Inside a robot's turret, two motor leads come down from above and must be held so that the twist of the base axis does not reach their plugs. Each of two such places needs a support for a plastic twin clamp, 36 mm wide, 16 high and 18 deep. Take the turntable's top as z = 0 and the upright axis as the origin. Two M5 threads, 7 mm deep, lie at x = ±8, y = 62. The clamp faces the axis and its back, at y = 85, faces outward, with its M5 screw at z = 67; the screw is turned from outside, through a port at the same height. A shaft seal fills the middle out to radius 33. A fitter may pull on the leads with 50 N. 600 a year.

The threads lie in a level face and the clamp needs an upright one, so an angle with a single bend joins them. It is laser-cut from 3 mm mild steel and bent to a 3 mm inner radius.

The upright is 82 mm high and 30 wide, with a 5.5 mm hole at 67 mm. The foot points toward the axis, under the clamp, and is 38 mm long. It ends at y = 50, well clear of the seal.

A 50 N pull at 67 mm makes 3.35 N m. The weakest section is the foot across its two screw holes, 19 mm of steel: 3,350 ÷ (19 × 3²/6) = 118 MPa, half the yield of S235. The clamp screw passes through from outside into the clamp's own thread, so there is no nut to hold in the turret.

The model, in build123d:

```python
"""Lead bracket. z = 0 is the turntable's top; y = 0 is the upright's outer face, which stands 88 mm from the turret's axis."""

from collections import namedtuple
from build123d import *

PITCH = {3: 0.5, 4: 0.7, 5: 0.8, 6: 1, 8: 1.25, 10: 1.5, 12: 1.75, 14: 2, 16: 2}
TAP_DRILL = {3: 2.5, 4: 3.3, 5: 4.2, 6: 5, 8: 6.8, 10: 8.5, 12: 10.2, 14: 12, 16: 14}
CLEAR = {3: 3.4, 4: 4.5, 5: 5.5, 6: 6.6, 8: 9, 10: 11, 12: 13.5, 14: 15.5}
COUNTERBORE = {3: 6.5, 4: 8, 5: 10, 6: 11, 8: 15, 10: 18, 14: 24}
TABLE_TOP = 138
PORT_Z = 205
BRACKET = (30, 38, 82, 3)
BRACKET_HOLES = (8, 26)


def top(z, x=0, y=0):
    return Plane((x, y, z), (1, 0, 0), (0, 0, 1))


def far(y, x=0, z=0):
    return Plane((x, y, z), (1, 0, 0), (0, 1, 0))


def front(x, y=0, z=0):
    return Plane((x, y, z), (0, 1, 0), (1, 0, 0))


def polygon(points):
    """A face through corners (x, y) or (x, y, corner radius)."""
    face = Face(Wire.make_polygon([p[:2] for p in points]))
    for x, y, *radius in points:
        if radius:
            face = face.fillet_2d(radius[0], [face.vertices().sort_by_distance((x, y, 0))[0]])
    return face if face.normal_at().Z > 0 else -face


Holes = namedtuple("Holes", "face spots d depth kind sink", defaults=("tap", 0))


def drilled(*groups):
    tools = []
    for holes in groups:
        steps = [(COUNTERBORE[holes.d], holes.sink)] if holes.sink else []
        steps.append((CLEAR[holes.d] if holes.kind == "clear" else holes.d, holes.depth))
        if holes.kind == "tap":
            steps.append((TAP_DRILL[holes.d], holes.depth + 3 * PITCH[holes.d]))
        tool = stepped(steps, 0)
        tools += [holes.face.location * Pos(x, y) * tool for x, y in holes.spots]
    add(tools, mode=Mode.SUBTRACT)


def stepped(steps, lead):
    """What a stepped hole takes away, below z = 0."""
    profile, above = [(0, 0), (steps[0][0] / 2 + lead, 0)] if lead else [(0, 0)], lead
    for d, depth in steps:
        profile += [(d / 2, -above), (d / 2, -depth)]
        above = depth
    return Solid.revolve(Plane.XZ * polygon([*profile, (0, -above)]), 360, Axis.Z)


BRACKET_FOOT_HOLES = Holes(top(BRACKET[3]), [(side * BRACKET_HOLES[0], -BRACKET_HOLES[1]) for side in (1, -1)], 5, BRACKET[3], "clear")
BRACKET_CLAMP_HOLE = Holes(far(0, 0, PORT_Z - TABLE_TOP), [(0, 0)], 5, BRACKET[3], "clear")

width, foot, height, t = BRACKET
with BuildPart() as bracket:
    extrude(front(0) * polygon([(-foot, 0), (0, 0, 2 * t), (0, height), (-t, height), (-t, t, t), (-foot, t)]), width / 2, both=True)
    drilled(BRACKET_FOOT_HOLES, BRACKET_CLAMP_HOLE)

result = bracket.part
```
